Two air pistons work one above the other inside a valve actuator. Between them a fixed wall must hold the air that lifts the upper piston. Heights are from the bonnet's foot.

- Below: the bonnet's rim at 15.5, from 21.8 to 22.8 mm in diameter. The lower piston rises to 14.7.
- Around: a screwed housing with a bore of 23.2 mm up to 16.5, then a cone that narrows to a 22 mm cylinder at 17.4.
- Above: the upper piston comes down to 20.3, and to 19.9 once the seat is fully worn.
- Through the middle: a sliding 5.88 mm stem. It carries its own O-ring, which with a new seat sweeps from 16.4 to 18.2 and needs a smooth 6 mm bore. It is pushed in from below. A 1.5 mm hole in its side feeds the air above; its middle is at 19.5 when the valve is shut with a new seat, and 0.4 lower once the seat is fully worn.
- Air above reaches 6 bar. The space below is vented.
- 7,200 are needed a year.

Air only ever pushes this wall down, with 352 mm² x 0.6 MPa = 211 N, so it can simply lie on the bonnet's rim. A flange 22.9 mm across and 1 mm thick rests there, and the housing's cone keeps it from lifting out. No screw or retaining ring is needed.

Above the flange a 21.8 mm spigot fits the 22 mm cylinder. Its groove holds a 19 x 1.5 mm O-ring squeezed by 12%, which stops air leaking down the outside. The top is at 19.9, which the upper piston reaches only when the seat is fully worn.

The bore is 6 mm, and opens to 6.8 mm over 0.7 mm at each end. The lower cone keeps the stem's O-ring from being cut on entry. The upper one gives the air from the stem's hole a way out, even when a fully worn seat lets the hole's upper edge sink to 19.85, just below the top. The straight part runs from 16.2 to 19.2 and covers the ring's sweep with a new seat.

I turn it from 6061-T6, tumble it and hard-anodise it, since the ring rubs in the bore.

The model, in CadQuery:

```python
"""Bulkhead. The floor of the upper cylinder; its flange lies on the bonnet's rim, under the step in the housing."""

import cadquery as cq

STEM_D = 6
HOUSING_GRIP = 15.5
HOUSING_MINOR = 23.2
LEAD_D = 6.8
LEAD_L = 0.7
CYLINDER_D = 22
BULKHEAD_TOP = 19.9
DISC_PLAY = 0.2
LARGE_RING = (19, 1.5, 2, 1.32)
BULKHEAD_RING_Z = 18.3


def outline(*points):
    """Half section of a turned piece, from (diameter, z)."""
    return cq.Workplane("XZ").polyline([(d / 2, z) for d, z in points]).close()


def ring_seat(d, z, size):
    """Root and flanks of a groove that squeezes an O-ring by 12% in a bore of d."""
    return d - 2 * size[3], z - size[2] / 2, z + size[2] / 2


def ring_groove(d, z, size, play):
    root, low, high = ring_seat(d, z, size)
    return [(d - play, low), (root, low), (root, high), (d - play, high)]


flange, spigot, low, top = HOUSING_MINOR - 0.3, CYLINDER_D - DISC_PLAY, HOUSING_GRIP, BULKHEAD_TOP
bulkhead = outline(
    (LEAD_D, low), (flange, low), (flange, low + 1), (spigot, low + 1),
    *ring_groove(CYLINDER_D, BULKHEAD_RING_Z, LARGE_RING, DISC_PLAY),
    (spigot, top), (LEAD_D, top), (STEM_D, top - LEAD_L), (STEM_D, low + LEAD_L),
).revolve(360, (0, 0, 0), (0, 1, 0))

result = bulkhead
```
